The owner of a small quadcopter changes its cell through a doorway at the rear of the waist, without tools. Design the door. Datum: craft centre, y to the rear, z from the ground, in mm.

- Doorway: 29.0 wide at the belly (z 58), 29.2 at its top (z 76.5). The belly's edge is at y 26.0.
- The door continues the body's surface, a hollow waist at about y 34.6 in the middle and y 39 at the edges.
- Pivot supports for 3 mm pins: axis at y 29.5, z 61.2, reaching out to x ±16.4. They are open at the top until the battery bay, fitted after the door, closes them.
- Above z 64.2 the battery bay ends at y 28.1; the shut door must stay behind that.
- Beside the doorway, walls with front edges at y 31.2 and inner faces at x ±14.6 stand up to z 73.2; the door may catch on them.
- Cell: 25 wide, z 60.6 to 68.6, ends at y 30.3. The shut door holds it in; the open door must let it slide straight out.
- Opens with a pull of 7 to 12 N, and bears 10 N on its edge when open.
- 100,000 a year.

Tool-free opening and a hinge in one piece call for a springy moulding, so this is ABS with a 1.05 mm wall and moulded 3 mm pegs. Two latch arms, 1 mm thick, run forward along the edges. Their barbs catch the side walls by about 0.6 mm, and their 50° backs let a pull release them. An 11 mm wide lip stands above the top edge for a fingertip.

Open, the door turns 94° until two heels meet the belly's edge, about 3.2 mm below the axis. Then 10 N at the lip's tip, 18.1 mm out, gives 10 x 18.1 / 3.2 = 57 N, or about 28 N a peg. With 0.9 mm of lever that bends a peg to 10 MPa, which ABS bears. Webs and ribs lead the load from the thin skin into the pegs.

Between the pegs the door begins 1 mm behind the axis, so the open door lies below the cell. A shelf 18 mm wide ends 0.2 mm behind the cell and holds it in.

The part in build123d (millimetres):

```python
"""Battery door."""

import functools
import math
from bisect import bisect
from build123d import *

SQUARE = 162
REACH = SQUARE / math.sqrt(2)
ARMS = (-45, -135, 135, 45)  # front left, front right, rear right, rear left
DRAFT = 0.7
SEAM = 71
BELLY_Z, POD_Z, DECK_Z, DOME_Z = 58, 62, 75.3, 88
POD_LONG, POD_WIDE = 17.3, 13.8
RIM = [(24.5, 24.5), (30, 20.2), (40, 16.5), (60, 13.1), (80, 10.3), (91, 9.4), (102, 11.3), (109, 13.1)]
SPINE = [(24.5, 0), (30, 17), (40, 36), (60, 58), (90, 90), (102, 103), (114.5, 112), (126, 115), (132, 116)]
HEIGHTS = {-1: [(0, BELLY_Z), (56, BELLY_Z), (73, 60), (88, POD_Z), (140, POD_Z)],
           1: [(-15, 87), (0, DOME_Z), (15, 87), (30, 83.4), (42, 79), (58, 76.6), (80, 76.2), (102, DECK_Z), (140, DECK_Z)]}
LEAN = {-1: [(20, 4.2), (24.5, 4.2), (40, 2.9), (60, 1.7), (80, 0.9), (100, 0.7), (132, 0.7)],
        1: [(20, 4.5), (24.5, 4.5), (40, 3.2), (60, 2), (80, 1), (100, 0.7), (132, 0.7)]}
SHOULDER = {-1: [(20, 7.3), (24.5, 7.3), (40, 6), (60, 4.6), (80, 3.2), (100, 2.4), (132, 2.4)],
            1: [(20, 11), (24.5, 11), (40, 8.5), (60, 6), (80, 4), (100, 3), (132, 3)]}
SHOULDER_INSET = {-1: 0.7, 1: 0.5}  # the share of the wall that keeps it even round the shoulder
BAY_HALF = 14.6
BAY_Y = (-13, 28.1)
DOOR_HALF = 14.3
DOOR_TOP = 76.5
DOOR_WALL = 1.05
DOOR_GAP = 0.2
DOOR_AXIS = (29.5, 61.2)
DOOR_PEG = 3
HEEL_WIDE, HEEL_LONG, HEEL_Z = 3, 4.2, BELLY_Z - 0.1  # the two flats that stop the open door on the doorway's sill
KNUCKLE, KNUCKLE_TOP, DOOR_RIB_X, DOOR_RIB_Y = 1.3, 67.6, 11.3, 33  # webs and ribs lead a push on the open door into its pegs and heels
DOOR_FRONT = DOOR_AXIS[0] + 1  # between its knuckles the door begins behind the hinge, so that it lies under the cell's way when open
LIP_WIDE, LIP_Y, LIP_TOP, LIP_WALL = 11, 35.6, 79.3, 1.2  # a fingertip hooks in between the dome and the lip
LATCH_Z = (68.9, 72.9)
LATCH_BARB = 0.6
LATCH_BACK = 50
LATCH_THICK = 1
CHEEK_Y = DOOR_AXIS[0] + DOOR_PEG / 2 + 0.1
PUSHER, PUSHER_Z = (18, 1.1), 63  # seats the cell as the door shuts, and leads a knock into the hinge
LOW = (Align.CENTER, Align.CENTER, Align.MIN)


def blend(table, x):
    """The value at x on a smooth curve through the table's rows that never overshoots them."""
    rates = [(b[1] - a[1]) / (b[0] - a[0]) for a, b in zip(table, table[1:])]
    slopes = [rates[0], *(2 * p * q / (p + q) if p * q > 0 else 0 for p, q in zip(rates, rates[1:])), rates[-1]]
    k = min(max(bisect([row[0] for row in table], x) - 1, 0), len(table) - 2)
    h = table[k + 1][0] - table[k][0]
    t = (x - table[k][0]) / h
    return (1 + 2 * t) * (1 - t) ** 2 * table[k][1] + t * (1 - t) ** 2 * h * slopes[k] + t * t * (3 - 2 * t) * table[k + 1][1] + t * t * (t - 1) * h * slopes[k + 1]


def rib(long, wide, root, tip, draft=DRAFT):
    """An upright rib or block, long by wide at its tip and larger toward its root."""
    plane, more = Plane((0, 0, root), x_dir=(1, 0, 0), z_dir=(0, 0, tip - root)), 2 * abs(tip - root) * math.tan(math.radians(draft))
    foot, way = Face.make_rect(long + more, wide + more, plane), Vector(0, 0, tip - root)
    return Solid.extrude_taper(foot, way, draft) if draft else Solid.extrude(foot, way)


@functools.cache
def rim_line():
    pod = [(REACH + POD_LONG * math.cos(math.radians(a)), POD_WIDE * math.sin(math.radians(a))) for a in (90, 68, 45, 22, 0)]
    return Edge.make_spline([Vector(p) for p in RIM + pod], [Vector(1, -1).normalized(), Vector(0, -1)], scale=False)


@functools.cache
def skin(side, inset=0.0):
    """The airframe below (-1) or above (1) its seam, as a solid; with an inset, what lies that far under its surface."""
    sections = []
    for k in range(41):
        rim, along = rim_line() @ (k / 40), rim_line() % (k / 40)
        inward, spine = Vector(along.Y, -along.X), Vector(blend(SPINE, rim.X), 0)
        lean = blend(LEAN[side], rim.X)
        edge = rim + inward * (blend(SHOULDER[side], rim.X) + 0.1 * inset)
        plan = [rim + inward * inset, rim + inward * (0.3 * lean + inset), rim + inward * (lean + SHOULDER_INSET[side] * inset), edge,
                edge + (spine - edge) * 0.25, edge + (spine - edge) * 0.65, spine]
        poles = [Vector(p.X, p.Y, SEAM + rise * (blend(HEIGHTS[side], p.length) - side * inset - SEAM)) for p, rise in zip(plan, (0, 0.6, 1, 1, 1, 1, 1))]
        sections.append(Wire([Edge.make_bspline(poles, [0, 0, 0, 0, 0.25, 0.5, 0.75, 1, 1, 1, 1], 3)]))
    eighth = Shell.make_loft(sections).face()
    faces = [face.rotate(Axis.Z, a) for face in (eighth, eighth.mirror(Plane.XZ)) for a in ARMS]
    seam = Face(Wire([e for face in faces for e in face.edges() if abs((e @ 0.5).Z - SEAM) < 0.001]))
    return Solid(Shell([*faces, seam])).fix()


def door_slice(inset=0.0):
    """The airframe between the door's edges, which draw together a little toward the rear; with an inset, what lies that far under its surface."""
    slab = Plane.XZ * Pos(0, DOOR_TOP - DOOR_GAP - 12) * rib(2 * DOOR_HALF - 0.25, 23.75, -DOOR_AXIS[0], -DOOR_AXIS[0] - 13, 0.55)
    return (skin(-1, inset) & slab).fuse(skin(1, inset) & slab, tol=0.002)


def door_gap():
    """The room in front of the door's lower edge, between its knuckles."""
    return Plane.XZ * Pos(0, DOOR_AXIS[1]) * rib(2 * DOOR_HALF - KNUCKLE, 10, 1 - DOOR_AXIS[0], -DOOR_FRONT, 0)


def finger_room():
    """The hollow between the dome and the door's lip."""
    return Plane.XZ * Pos(0, DOOR_TOP - DOOR_GAP + 2.5) * rib(LIP_WIDE + 2, 5, 1 - DOOR_AXIS[0], -LIP_Y, 1)


y, z = DOOR_AXIS
with BuildPart() as inside:
    add(door_slice(DOOR_WALL))
    add(door_gap())
    with Locations(Plane.XZ):
        with GridLocations(2 * DOOR_HALF, 0, 2, 1):
            with Locations((0, sum(LATCH_Z) / 2)):  # latch arms
                add(rib(2 * LATCH_THICK, LATCH_Z[1] - LATCH_Z[0], -41, -y + 1, 0.55), mode=Mode.SUBTRACT)
            with Locations((0, KNUCKLE_TOP - 6)):
                add(rib(2 * KNUCKLE, 12, -41, -y + 1, 0.55), mode=Mode.SUBTRACT)
            with Locations((0, KNUCKLE_TOP - 0.7)):  # ties a web to its rib
                add(rib(2 * (DOOR_HALF - DOOR_RIB_X), 1.2, -41, -DOOR_RIB_Y - 0.1, 0.55), mode=Mode.SUBTRACT)
        with Locations((0, PUSHER_Z)):
            add(rib(*PUSHER, -41, -DOOR_FRONT, 0.55), mode=Mode.SUBTRACT)
        with Locations((0, (BELLY_Z + DOOR_TOP) / 2)), GridLocations(2 * DOOR_RIB_X, 0, 2, 1):
            add(rib(1, DOOR_TOP - BELLY_Z, -41, -DOOR_RIB_Y, 0.55), mode=Mode.SUBTRACT)
        with Locations((0, DOOR_TOP - DOOR_GAP)):  # flange behind the lip
            add(rib(2 * DOOR_RIB_X, 2 * LIP_WALL, -41, -DOOR_FRONT - 0.5, 0.55), mode=Mode.SUBTRACT)
with BuildPart() as side:
    with BuildSketch(Plane.XY.offset(LATCH_Z[0] + 0.1)):  # barb
        tip, crest, heel, back = BAY_Y[1] + 0.1, BAY_HALF + LATCH_BARB, DOOR_HALF - 0.3, CHEEK_Y - 0.4
        foot, inner = back + (crest - heel) / math.tan(math.radians(LATCH_BACK)), DOOR_HALF - LATCH_THICK + 0.05
        Polygon((inner, tip), (DOOR_HALF + 0.1, tip), (crest, back - 0.8), (crest, back), (heel, foot), (inner, foot), align=None)
    extrude(amount=LATCH_Z[1] - LATCH_Z[0] - 0.2)
    with Locations(Plane.YZ.offset(DOOR_HALF - 1.2)), Locations(DOOR_AXIS):
        Cylinder(DOOR_PEG / 2, 3, align=LOW)
with BuildPart() as door:
    add(door_slice())
    with Locations(Plane.XZ), Locations((0, HEEL_Z + 1.5)), GridLocations(2 * DOOR_HALF - HEEL_WIDE - 0.3, 0, 2, 1):
        add(rib(HEEL_WIDE, 3, -y, -y - HEEL_LONG, 0))
    with BuildSketch(Plane.ZX.offset(DOOR_FRONT + 2.5)) as lip:
        root = DOOR_TOP - DOOR_GAP - LIP_WALL
        with Locations(((root + LIP_TOP) / 2, 0)):
            Rectangle(LIP_TOP - root, LIP_WIDE)
        fillet(lip.vertices().group_by(Axis.X)[-1], 2)
    extrude(amount=LIP_Y + LIP_WALL - DOOR_FRONT - 2.5, taper=1)
    add(finger_room(), mode=Mode.SUBTRACT)
    add(inside.part, mode=Mode.SUBTRACT)
    add([side.part, side.part.mirror(Plane.YZ)])

result = door.part
```
